An air cylinder presses a round brake shoe down on a disc to park a swinging forearm. The disc drags the shoe sideways, and the piston rod must not bear that drag. Design the piece that does. Depths count down from the cylinder's front face, radii from the elbow's upright axis.

- Cylinder: axis at radius 114 mm, body 62 mm square, M8 threads 15 mm deep at the corners of a 48 mm square.
- Shoe: 29.9 mm across. When free it lies 8 to 23.5 mm deep; it moves 1.1 mm further to brake, and more as the lining wears.
- Disc: 130 mm radius; its upper face turns at 28.6 mm depth.
- A flange of 95 mm radius turns with the disc; its top is at 16.6 mm depth.
- Drag: up to 690 N, across the radius, either way.
- Make 80 a year.

A block with a 30 mm bore surrounds the shoe and passes the drag straight to the cylinder's body. It is 25 mm thick. The shoe, 24.6 mm deep when it brakes on a new lining, stays inside along its full length, and 3.6 mm remain to the disc.

The turning flange cuts into the room on the inner side. The block therefore starts at radius 96.5 mm, 1.5 mm clear of the rim. That leaves only 2.5 mm of wall there, but the drag acts across the radius, where 16 mm stand on each side of the bore.

The cylinder's inner threads lie at radius 93 mm, over the flange, so only the two outer ones are used. The heads of their M8 cap screws stand 8 mm below the block, deeper than the disc's face, but 3.6 mm outside its rim. The other edges follow the cylinder's body.

S235 plate is enough for 690 N. The outline is laser-cut; the bore is then machined, because a cut edge would not guide the shoe with 0.1 mm of play.

The model, in build123d:

```python
"""Shoe guide. Screwed under the elbow's brake cylinder; y = 0 on the elbow's axis, and the block lies toward -y. z = 0 is its underside, 25 mm below the cylinder's front face, and z points up. Its bore takes the drag off the piston rod."""

from collections import namedtuple
from build123d import *

Thread = namedtuple("Thread", "pitch core clear head nut_af nut_h")
M = {4: Thread(0.7, 3.3, 4.5, 7, 7, 3.2), 5: Thread(0.8, 4.2, 5.5, 8.5, 8, 4.7), 6: Thread(1, 5, 6.6, 10, 10, 5.2),
     8: Thread(1.25, 6.8, 9, 13, 13, 6.8), 10: Thread(1.5, 8.5, 11, 16, 16, 8.4), 12: Thread(1.75, 10.2, 13.5, 18, 18, 10.8),
     16: Thread(2, 14, 17.5, 24, 24, 14.8)}  # ISO metric coarse
Compact = namedtuple("Compact", "bore side holes stroke out")
ELBOW_CYLINDER = Compact(50, 62, 48, 10, 8)
ELBOW_BRAKE_R = 114
SHOE_BORE = 30
SHOE_GUIDE_T = 25
SHOE_GUIDE_IN = 96.5


def square(pitch, x=0, y=0):
    return [(x + a * pitch / 2, y + b * pitch / 2) for a in (-1, 1) for b in (-1, 1)]


ELBOW_BRAKE_SCREWS = square(ELBOW_CYLINDER.holes, 0, -ELBOW_BRAKE_R)
SHOE_GUIDE_SCREWS = ELBOW_BRAKE_SCREWS[::2]

side = ELBOW_CYLINDER.side
with BuildPart() as p:
    with BuildSketch():
        with Locations((0, -SHOE_GUIDE_IN)):
            RectangleRounded(side, ELBOW_BRAKE_R + side / 2 - SHOE_GUIDE_IN, 6, align=(Align.CENTER, Align.MAX))
    extrude(amount=SHOE_GUIDE_T)
    with Locations((0, -ELBOW_BRAKE_R)):
        Hole(SHOE_BORE / 2)
    with Locations(*SHOE_GUIDE_SCREWS):
        Hole(M[8].clear / 2)

result = p.part
```
